The slider of an air-driven toggle clamp is held on its line by two rollers, one each side, so 4,800 are needed a year. Each is pressed onto a drawn-cup needle bearing, 20.64 mm outside and 11.11 mm wide, and rolls 85 mm back and forth in a ground steel track 30.1 mm high, with 11.4 mm between the link beside it and the track's floor. It presses on one hardened flank with 4.7 kN at each lock and 15.6 kN now and then, packed in grease for life.

Line contact on a flat track decides the material. With 9.9 mm of bearing width and 15 mm radius, 4.7 kN gives about 1,070 MPa and 15.6 kN about 1,940 MPa, so the roller is 100Cr6, hardened right through.

At 30 mm diameter it leaves 0.1 mm of play in the track, enough to roll on one flank without rubbing on the other. It is as wide as its bearing, 11.11 mm, and so has about 0.3 mm of room sideways.

A drawn cup takes its size and its hold from the bore around it. The bore is therefore ground to 20.62 mm after hardening, and the 4.7 mm wall keeps it round. A 0.4 mm chamfer starts the cup; 0.6 mm on the outer edges keeps the corners from digging into the flank. The blank is turned and bored with stock for grinding inside and out.

The part in CadQuery (millimetres):

```python
"""Track roller. The hardened tyre round a needle bearing."""

import cadquery as cq

INCH = 25.4
LEAD_IN = 0.4                         # chamfer at the mouths of holes
CUP_PRESS = 0.02
ROLLER_CUP_D = INCH * 13 / 16
ROLLER_W = INCH * 7 / 16
ROLLER_D, ROLLER_EDGE = 30, 0.6

roller = (
    cq.Workplane("XY")
    .circle(ROLLER_D / 2)
    .circle((ROLLER_CUP_D - CUP_PRESS) / 2)
    .extrude(ROLLER_W)
)
for rim, size in zip((0, -1), (LEAD_IN, ROLLER_EDGE)):
    roller = roller.edges("%CIRCLE").edges(cq.selectors.RadiusNthSelector(rim)).chamfer(size)

result = roller
```
